- Holds the bush of a hand-cranked screw inside the upper right corner of a sheet-steel housing.
- Datum: the corner where the insides of the front, top and right end walls meet. The housing is 2 mm steel, with a 4 mm inside radius between front and top.
- Screw axis: parallel to the top, 11 mm behind the front wall and 16 mm below the top.
- Bush: 15 mm body, 18 x 1.5 mm flange, 8 mm long overall. The flange faces the end wall, its outer face 6 mm from it.
- Load: 2.9 kN along the screw, away from the end wall.
- Neighbours: a frame plate 23 mm behind the front wall, up to 9 mm below the top; a cover flange 1.5 mm thick under the top, reaching forward to 17 mm from the front wall; a slide that comes to 16 mm from the end wall; an 18.5 mm hole in the end wall, on the screw's axis, through which the bush goes in.
- Indoors; 3,000 a year.

Thin housing sheet cannot hold a bush against 2.9 kN, so a 6 mm S355 plate is welded in square to the screw. It touches the front wall and the top, and fillet welds run along both, on the face away from the end wall: on the other face the bush's flange comes within 2 mm of the front wall, and the end wall leaves no room for a torch.

If the front weld carried everything, the plate would bend with 2,900 x 11 Nmm on a section 24 mm long and 6 mm thick: 222 MPa, within S355. The top weld lowers that, and it is needed: alone, the 2 mm front wall would have to take the same moment, half to each side of the weld, on a section 24 mm long and 2 mm thick, which makes about 1,000 MPa. With both welds, the walls can take the load in their own planes: the top weld, 10 mm long, takes the 2.9 kN, 1 mm off its middle, and the front weld takes the moment of 2,900 x 16 Nmm along its 24 mm. That makes up to 480 N on each mm of weld and, half to each side, 120 MPa in the sheet. The welds themselves are still to be proved: a first welded housing must hold 4.4 kN at the bush, 1.5 times the load.

The outline is laser-cut. A 5 mm chamfer clears the housing's inside radius. The rear edge stops 1 mm short of the frame plate, and its upper corner is bevelled to miss the cover's flange. The 15 mm hole keeps at least 3.5 mm of metal around it. It is drilled and reamed after welding, in line with the hole in the end wall, so weld distortion does not tilt the screw.

CAD program (CadQuery, mm):

```python
"""Screw bearing. Welded into the housing's corner, it holds the screw's bush.

X runs back from the front wall's outer face, 2 mm before the datum; Y runs up, with the inside of the top at 127;
Z runs toward the end wall, from 13.5 mm short of its inside.
"""

import cadquery as cq

SHEET = 2
HEAD_H = 129
FRAME_Y = 25
SCREW_Y = 13
SCREW_Z = 111
BEARING_T = 6
BUSH_D = 15
COVER_FRONT = 19

front, back, top, low = SHEET, FRAME_Y - 1, HEAD_H - SHEET, SCREW_Z - 13
bearing = (
    cq.Workplane("XY")
    .polyline([(front, low), (back, low), (back, top - 10), (COVER_FRONT - 2, top), (front + 5, top), (front, top - 5)])
    .close()
    .moveTo(SCREW_Y, SCREW_Z)
    .circle(BUSH_D / 2)
    .extrude(BEARING_T)
    .edges("|Z and >X and <Y")
    .fillet(2)
)

result = bearing
```
